A piston rod pushes and pulls a plate. Its nut lies in a pocket in the plate and has to float sideways, so that the cylinder never feels a side load. Your part closes that pocket from above.

Datum: the plate's top face, on the rod's axis.
- Rod 12 mm. Nut 16 mm across flats, its top level with the datum. Pocket 21 mm across.
- Around the pocket is a recess 36.1 mm across and 1 mm deep.
- Three M3 screws come up through the plate on a 30 mm circle and stand 5 mm above the recess floor.
- At the end of the stroke a housing comes down to 6 mm above the datum.

The rod needs 0.5 mm of float in every direction and a little end play. It pulls upward with up to 415 N. Dry indoor air, millions of strokes. We need 48 a year.

Everything here is round, so it is a turned ring of 6061-T6, black anodised, with three holes tapped afterwards.

The outside is 36 mm and drops into the recess, which centres it. The height is 6 mm: 1 mm sits in the recess and 5 mm stands above the plate, leaving 1 mm under the housing. The full height is threaded, so all 5 mm of each M3 screw engages.

The bore is 13 mm, which gives the 12 mm rod its 0.5 mm of float. Underneath, a 21 mm relief continues the pocket. It is 1.4 mm deep, so the nut has 0.4 mm of end play and cannot be clamped.

On the pull stroke the nut bears on the remaining 4.6 mm of metal. Each screw takes 415 / 3 = 138 N, or about 27 MPa in an M3. The upper edge has a 1 mm chamfer.

The model, in build123d:

```python
"""Rod retainer. Shuts the piston rod's nut into the plate, where it floats sideways: no side load reaches the cylinder.
z = 0 is the floor of the recess, 1 mm below the plate's top face; +z points up, away from the plate."""

import math
from build123d import *

UP = (0, 0, 1)
LOW = (Align.CENTER, Align.CENTER, Align.MIN)
CUT = Mode.SUBTRACT
CYL_ROD = 12
RETAINER_D, RETAINER_H, RETAINER_PCD = 36, 6, 30
NUT_ROOM = 21
NUT_PLAY = 0.4
RETAINER_SINK = 1


def facing(point, way, across=None):
    """A place at point whose z is way and whose x is across."""
    return Plane(point, x_dir=across, z_dir=way).location


def polar(r, angle, z=0):
    return (r * math.cos(math.radians(angle)), r * math.sin(math.radians(angle)), z)


def circle_of(pcd, count, start, z=0):
    return [polar(pcd / 2, start + 360 * k / count, z) for k in range(count)]


def boss(d, points, way, length, mode=Mode.ADD):
    with Locations(*[facing(p, way) for p in points]):
        Cylinder(d / 2, length, align=LOW, mode=mode)


def drill(d, points, way, depth):
    boss(d, points, way, depth, CUT)


def turned(profile):
    """A solid of revolution about z from its corners (diameter, z)."""
    with BuildSketch(Plane.XZ) as half:
        Polygon(*[(d / 2, z) for d, z in profile], align=None)
    revolve(half.sketch, Axis.Z)


room, bore = RETAINER_SINK + NUT_PLAY, CYL_ROD + 1
with BuildPart() as retainer:
    turned([(NUT_ROOM, 0), (RETAINER_D - 0.6, 0), (RETAINER_D, 0.3), (RETAINER_D, RETAINER_H - 1), (RETAINER_D - 2, RETAINER_H), (bore, RETAINER_H), (bore, room), (NUT_ROOM, room)])
    drill(3, circle_of(RETAINER_PCD, 3, 90), UP, RETAINER_H)

result = retainer.part
```
